Under a spraying drone's body, a level 20 mm leg tube is gripped between two halves, and the lower half, needed 800 times a year, also carries the tank. From the tube's axis, the upper half's face is 0.5 mm up, with M4 threads 15 mm either side of the tube's centreline; centred below the tube, an M5 screw comes up inside a 10 mm sleeve that is pressed against this part with 4 kN of preload. The tank pulls down with 120 N at peak thrust, and spray reaches everything.

The part passes the tank's pull to two M4 screws, 60 N each, so preload and threads set its size more than the pull does. I mill it from 6061-T6, which holds an M5 thread without an insert, and anodise it.

The body is 40 by 16 mm and reaches 20 mm below the tube's axis. That leaves 10 mm under the tube for the M5 thread, twice its diameter. The flat underside, 16 mm wide, gives the 10 mm sleeve a full seat.

The saddle has the tube's own 20 mm diameter. The top face stops 0.5 mm short of the axis, so 1 mm stays open between the halves and the screws squeeze the tube. The 4.5 mm screw holes have 2.75 mm of metal on both the tube's side and the outer side. The saddle is cut from above, then the block is turned over to be faced and tapped.

The model, in OpenSCAD:

```openscad
// Lower clamp.

$fn = 96;

CLEAR = 4.5;  // M4 clearance hole
LEG_D = 20;
CLAMP_L = 40;
CLAMP_W = 16;
CLAMP_SCREW = 15;
CLAMP_GAP = 1;
CLAMP_DEPTH = 20;
CLAMP_SEAT = LEG_D;
CORNER_R = 3;


// Round holes in the profile.
module holes(points, diameter) {
    for (p = points)
        translate(p)
            circle(d = diameter);
}


module clamp() {
    difference() {
        translate([0, 0, -CLAMP_DEPTH])
            linear_extrude(height = CLAMP_DEPTH - CLAMP_GAP / 2)
                difference() {
                    offset(r = CORNER_R)
                        square([CLAMP_W - 2 * CORNER_R, CLAMP_L - 2 * CORNER_R], center = true);
                    holes([[0, -CLAMP_SCREW], [0, CLAMP_SCREW]], CLEAR);
                    holes([[0, 0]], 5);
                }
        rotate([0, 90, 0])
            cylinder(h = CLAMP_L, d = CLAMP_SEAT, center = true);
    }
}

clamp();
```
